A propeller rocks on a pin above its hub, and two soft springs, one each side, bring it back to level. Design that spring. There are eight on an aircraft, so 800 a year.

It stands in a round recess 14 mm across and 1 mm deep, centred 18 mm from the pin's axis. With the rocker level, its flat underside is 17.0 mm above the recess floor, and the spring should already be lightly squeezed. The rocker tips up to 7° each way, once a turn, at up to 4,000 rpm. At 7° the pair should resist with about 5 N m, just before metal meets metal.

Screw heads come to 7.8 mm from the spring's centre, and a solid wall to 8.5 mm. It sees sun, dew and dust, and can be bonded at its foot.

At 7° the rocker's underside moves 18 x tan 7° = 2.2 mm at the spring. I make the bumper 17.5 mm tall, so it is squeezed 0.5 mm at rest and 2.7 mm at the stop, about 15% of its height. By then the opposite bumper has gone slack, so this one gives the whole 5 N m: 278 N on 141 mm², or 2 MPa. A firm TPU of about 90 Shore A is my starting point, and the stiffness is still to be tested.

It is injection moulded. The foot is 14 mm across to fill the recess, and the sides taper by 1° to leave the mould. That keeps it 0.8 mm from the nearest screw head as moulded. Squeezed by 15% at the stop, it swells by up to 0.6 mm all round, which still leaves about 0.2 mm.

A 4 mm core runs 13.5 mm up from the foot. It brings the wall to about 5 mm, so the piece cools more evenly than a solid plug would. The 4 mm crown stays closed to give the rocker a full face, with a 1 mm radius on its edge.

The part in FreeCAD (millimetres):

```python
"""Hub bumper. Cored from its seat, under a closed crown."""

import math
import FreeCAD as App
import Part
from FreeCAD import Vector

BUMPER_D = 14
BUMPER_H = 17.5
BUMPER_CORE = 4
BUMPER_CROWN = 4
DRAFT = 2
ROUND = 1

slope, top = math.tan(math.radians(DRAFT / 2)), BUMPER_H - BUMPER_CROWN


def rounded_corner(x, z):
    """Wall end, middle and top end of the arc that rounds a drafted wall into a flat top."""
    lean = math.radians(DRAFT / 2)
    middle = (lean + math.pi / 2) / 2
    centre = Vector(x - ROUND / math.tan(middle), 0, z - ROUND)
    return [centre + Vector(math.cos(a), 0, math.sin(a)) * ROUND
            for a in (lean, middle, math.pi / 2)]


outer = rounded_corner(BUMPER_D / 2 - BUMPER_H * slope, BUMPER_H)
core = rounded_corner(BUMPER_CORE / 2 - top * slope, top)

seat_in = Vector(BUMPER_CORE / 2, 0, 0)
seat_out = Vector(BUMPER_D / 2, 0, 0)
crown_top = Vector(0, 0, BUMPER_H)
crown_bottom = Vector(0, 0, top)

side = Part.Wire([
    Part.LineSegment(seat_in, seat_out).toShape(),
    Part.LineSegment(seat_out, outer[0]).toShape(),
    Part.Arc(*outer).toShape(),
    Part.LineSegment(outer[2], crown_top).toShape(),
    Part.LineSegment(crown_top, crown_bottom).toShape(),
    Part.LineSegment(crown_bottom, core[2]).toShape(),
    Part.Arc(core[2], core[1], core[0]).toShape(),
    Part.LineSegment(core[0], seat_in).toShape(),
])
bumper = Part.Face(side).revolve(Vector(0, 0, 0), Vector(0, 0, 1), 360)

result = bumper
Part.show(result)
```
